Cooling water for the dies is taken from a short upright pipe at the side of a die casting machine. Sizes are from its lower end.
- Joins two socket-weld elbows, for pipe 48 mm outside. The pipe enters each by 18 mm, and the seats of the elbows are 303 mm apart.
- Carries three weld-in sockets, 30 mm in diameter, all facing the same way, at 80, 146 and 212 mm. A G1/2 ball valve with an 8 mm bore screws into each.
- Works water at 3 bar, untreated.
- Hoses are pulled and valves are leaned on.
- 60 a year.

At 3 bar almost any pipe would hold, so strength isn't what sizes this one. Rust and rough handling are. I saw it from 48 mm S235 tube with a 5 mm wall. The pressure stresses that wall by about 1 MPa, and the rest is there to rust away slowly, to take the welds and to stand a pull on a valve.

The bore is 38 mm, 1,134 mm². Three open valves together pass 151 mm², so one hose hardly robs another.

The length is the 303 mm between the elbows' seats. The three holes are 30 mm, cut through one wall only, so the sockets drop in and are welded round. Between neighbouring holes 36 mm of pipe remain, and the outer ones stay well clear of the elbows' welds.

CAD program (FreeCAD, mm):

```python
"""Water riser."""

import FreeCAD as App
import Part
from FreeCAD import Vector

G12 = (20.96, 1.814)
WATER_Z = (78, 445)
WATER_D = 48
WATER_VALVES = (190, 256, 322)
ELBOW_REACH = 32
WATER_RISER = (WATER_Z[1] - WATER_Z[0] - 2 * ELBOW_REACH, [z - WATER_Z[0] - ELBOW_REACH for z in WATER_VALVES])
WATER_BORE = 38
WATER_SOCKET = (G12[0], 30, 16)


def make_water_pipe(length, branches=()):
    pipe = Part.makeCylinder(WATER_D / 2, length)
    pipe = pipe.cut(Part.makeCylinder(WATER_BORE / 2, length))
    for z in branches:
        pipe = pipe.cut(Part.makeCylinder(WATER_SOCKET[1] / 2, WATER_D, Vector(-WATER_D, 0, z), Vector(1, 0, 0)))
    return pipe


result = make_water_pipe(*WATER_RISER)
Part.show(result)
```
